- Drives a small rotor's crown gear from a coreless motor; 1,200,000 a year.
- Motor shaft: plain, 1.0 mm, reaching 5 mm from the can's face. A 0.5 mm high nose surrounds it at the face.
- Crown gear: 38 teeth, module 0.3, 20° pressure angle. Its axis crosses the motor's at 90°, 7 mm from the can's face; the can has 0.1 mm of play toward it and 0.2 mm away from it. Its teeth lie between 5.3 and 6.0 mm from its own axis; their tips are 1.2 mm and their roots 1.85 mm from the motor's axis.
- Reduction about 4.2 : 1.
- Up to 48,000 rpm; 0.5 mN·m in hover, 1.4 mN·m at most.
- It must not slip on the shaft.

38 teeth and 4.2 : 1 make it 9 teeth. So few teeth would be undercut at standard depth, so I shift the profile outward by 0.35 module, which thickens the roots. The tip radius is 1.72 mm and the root 1.08 mm, leaving 0.13 and 0.12 mm to the crown gear's roots and tips.

At 1.4 mN·m the tooth force is 1.4 / 1.35 = 1.0 N, which moulded PA6 should carry; wear is to be tested. Moulding gives the teeth and the bore in one shot.

The shaft is plain, so the bore does all the holding. It is 0.95 ±0.03 mm, between 0.02 and 0.08 mm tight, and leaves 0.6 mm of plastic under the teeth. The mesh uses only 0.7 mm of width. I make the pinion 2.2 mm long to get more grip on the shaft. The gear's teeth lie 1.0 to 1.7 mm from the can's face, so it covers them only if it is pressed on far enough: its near end goes 0.6 mm from the face, which is 0.1 mm clear of the nose, and must never stay more than 0.9 mm away, since the can may sit 0.1 mm nearer the gear.

The model, in build123d:

```python
"""Pinion. Its end toward the can lies on z = 0, 0.6 mm from the can's face."""

import math
from build123d import *

MODULE = 0.3
PINION_TEETH = 9
PRESSURE = 20
SHIFT = 0.35
BACKLASH = 0.05
PINION_R, PINION_L = 1.72, 2.2
PINION_BORE = 0.95
GEAR_TIP = 1.2


def slope(angle):
    return math.tan(math.radians(angle))


def polar(centre, angle, along, across=0):
    """The point so far along a line from centre at that angle, and so far to the line's left."""
    c, s = math.cos(math.radians(angle)), math.sin(math.radians(angle))
    return centre[0] + along * c - across * s, centre[1] + along * s + across * c


BASE_R = MODULE * PINION_TEETH / 2 * math.cos(math.radians(PRESSURE))


def tooth_angle(r):
    """Half the angle that a pinion tooth without backlash spans at radius r."""
    involute = lambda a: math.tan(a) - a
    return (math.pi / 2 + 2 * SHIFT * slope(PRESSURE)) / PINION_TEETH + involute(math.radians(PRESSURE)) - involute(math.acos(min(BASE_R / r, 1)))


root = GEAR_TIP - 0.12
radii = [BASE_R + (PINION_R - BASE_R) * k / 3 for k in range(4)]
at = lambda r, side: polar((0, 0), side * math.degrees(tooth_angle(r) - BACKLASH / MODULE / PINION_TEETH), r)
with BuildSketch() as tooth:
    with BuildLine():
        for side in (1, -1):
            Spline([at(r, side) for r in radii])
        Line(at(PINION_R, 1), at(PINION_R, -1))
        Polyline(at(BASE_R, 1), at(root - 0.1, 1), at(root - 0.1, -1), at(BASE_R, -1))
    make_face()
with BuildPart() as pinion:
    with BuildSketch():
        Circle(root)
        with PolarLocations(0, PINION_TEETH):
            add(tooth.sketch)
        Circle(PINION_BORE / 2, mode=Mode.SUBTRACT)
    extrude(amount=PINION_L)

result = pinion.part
```
